Crews change this drone's battery by hand, in the dark. The part carries the pack, guides it in from the rear and locks it. Datum: the drone's centre at the pack's underside, x rearward.

The pack is 136 × 41 × 27 mm, weighs 372 g, and its rear end locks at x = 64.5. Soft pads above press it down with 20 N; a hard landing adds 39 N. A 5 mm foam pad goes between its front end and this part, squeezed by about a quarter.

Four posts at (±26.5, ±26.5) carry it, on 6 mm spigots 10 mm long that stand on a hot lamp plate 5 mm below the datum. The posts' 8 mm shoulders close the top. The plate is 62 mm square, can reach 80 °C, and has nuts 1.5 mm high at (±20, ±20). The cover's front wall is at x = −77.5. 2,000 a year.

Guide, stop and spring in one piece point to a moulding. Glass-filled nylon stands the 80 °C below and still bends enough for a latch; a two-plate mould suits 2,000 a year.

The floor is 2 mm. It screens the pack from the lamp, with gaps only beside the latch tongue, and has its window in front. Side rails 43.5 mm apart flare to 49 mm at 20° to catch the pack. A stop at x = −75 leaves 3.5 mm for the foam.

The latch is a tongue 28 mm wide and 2 mm thick, free for 52.5 mm. Its lip stands 6.5 mm high with a ramp outside, so the pack pushes it down on the way in. Taking 6 GPa, a thumb needs about 12 N and the root strains by 0.7%.

Bosses with 6.1 mm holes are 10 mm high in all, as long as the spigots, so the metal takes the screws' force.

The model, in CadQuery:

```python
"""Battery tray. Its floor's top is z = 0. The pack rides in over the ramp, the lip locks it, and a thumb frees it with about 12 N."""

import math
import cadquery as cq

ROTORS = {  # name: side in x, side in y, hand (1 is anticlockwise from above), angle of the blades
    "front right": (-1, 1, 1, 3), "rear left": (1, -1, 1, -6),
    "rear right": (1, 1, -1, 7), "front left": (-1, -1, -1, 26)}
QUARTERS = [(i, j) for i, j, _, _ in ROTORS.values()]
HANGER_XY = 26.5
WINDOW_CORNER = 3
WALL = 1.6
STOP_X = -75
LIP_X = 64.5
TRAY_T, TRAY_DRAFT, STOP_W, STOP_H = 2, 1, 30, 13
RAIL_GAP, RAIL_H, RAIL_X, RAIL_MOUTH, RAIL_FLARE = 43.5, 5, (-66, 27.5), 49, 20
BOSS_D, BOSS_H, BOSS_HOLE = 9, 3, 6.1
TRAY_WINDOW = (-53, 0, 30, 26)
TONGUE_ROOT = 12
TONGUE_W = 28
LIP_L, LIP_W, LIP_H, LIP_SKIRT, LIP_RAMP, LIP_CORNER = 13, 43, 6.5, 5, (11.5, 8), 2.5
THUMB_RECESS, THUMB_DEEP = (7.5, 30), 0.6
HANGERS = [(x * HANGER_XY, y * HANGER_XY) for x, y in QUARTERS]


def tan(degrees):
    return math.tan(math.radians(degrees))


def both_sides(half):
    """A closed outline, anticlockwise, from its corners on the +y side, front to rear."""
    return [(x, -y) for x, y in half] + list(half[::-1])


def rounded(length, width, radius):
    """A rectangle with rounded corners."""
    return cq.Sketch().rect(length, width).vertices().fillet(radius)


def lip_ramp(inset):
    """The space over the lip's ramp, or over a plane that lies inset below it."""
    run, drop = LIP_RAMP
    plane = cq.Plane(origin=(LIP_X + LIP_L - run, 0, LIP_H), xDir=(0, 1, 0), normal=(-drop, 0, -run))
    return cq.Workplane(plane).workplane(offset=inset).rect(100, 100).extrude(-50)


def tray_lip(inset):
    """The latch's thumb piece, whose lead-in ends below the floor, or with an inset the hollow under it."""
    start = -TRAY_T - LIP_SKIRT if inset else -TRAY_T
    plan = cq.Workplane("XY", origin=(LIP_X + LIP_L / 2, 0, start)).placeSketch(
        rounded(LIP_L - 2 * inset, LIP_W - 2 * inset, LIP_CORNER - inset))
    lip = plan.extrude(LIP_H - inset - start, taper=TRAY_DRAFT)
    if not inset:
        lip = lip.union(plan.extrude(-LIP_SKIRT, taper=TRAY_DRAFT))
    return lip.cut(lip_ramp(inset and inset + THUMB_DEEP / 2))


def thumb_recess():
    """It leaves a rim all round, on which the pack slides."""
    return (
        cq.Workplane("XY", origin=(LIP_X + LIP_L - LIP_RAMP[0] / 2, 0, LIP_H))
        .placeSketch(rounded(*THUMB_RECESS, LIP_CORNER / 2))
        .extrude(-LIP_RAMP[1], taper=TRAY_DRAFT)
        .intersect(lip_ramp(THUMB_DEEP))
    )


inner, (front, rear), parting = RAIL_GAP / 2, RAIL_X, (0, 0, -TRAY_T)
side, flare_end = inner + WALL, rear + (RAIL_MOUTH - RAIL_GAP) / 2 / tan(RAIL_FLARE)
rail = [(front, inner), (rear, inner), (flare_end, RAIL_MOUTH / 2), (flare_end, RAIL_MOUTH / 2 + WALL), (rear, side), (front, side)]

# the side rails, flared to catch the pack
wall = (
    cq.Workplane("XY")
    .polyline(rail).close().extrude(RAIL_H, taper=TRAY_DRAFT)
    .polyline(rail).close().extrude(-TRAY_T)
)

# floor, side beams and tongue
window = (
    cq.Workplane("XY", origin=(*TRAY_WINDOW[:2], -TRAY_T))
    .placeSketch(rounded(*TRAY_WINDOW[2:], WINDOW_CORNER))
    .extrude(TRAY_T)
)
tray = (
    cq.Workplane("XY", origin=parting)
    .polyline(both_sides(((STOP_X - WALL, STOP_W / 2), (STOP_X, STOP_W / 2), (front, side), (TONGUE_ROOT, side))))
    .close().extrude(TRAY_T)
    .pushPoints([(0, HANGER_XY), (0, -HANGER_XY)])
    .slot2D(2 * HANGER_XY + BOSS_D, BOSS_D).extrude(TRAY_T)
    .moveTo(0, -TONGUE_W / 2).rect(LIP_X + 1, TONGUE_W, centered=False).extrude(TRAY_T)
    .cut(window)
    .union(wall)
    .union(wall.mirror("XZ"))
)

# end stop
stop = (
    cq.Workplane("XY")
    .moveTo(STOP_X - WALL, -STOP_W / 2).rect(WALL, STOP_W, centered=False)
    .extrude(STOP_H, taper=TRAY_DRAFT)
)
tray = tray.union(stop)

for origin, height in (((0, 0, 0), RAIL_H), (parting, -BOSS_H)):
    bosses = (
        cq.Workplane("XY", origin=origin)
        .pushPoints(HANGERS).circle(BOSS_D / 2)
        .extrude(height, taper=TRAY_DRAFT)
    )
    tray = tray.union(bosses)

result = (
    tray
    .union(tray_lip(0))
    .cut(tray_lip(WALL))
    .cut(thumb_recess())
    .pushPoints(HANGERS).circle(BOSS_HOLE / 2).cutThruAll()
)
```
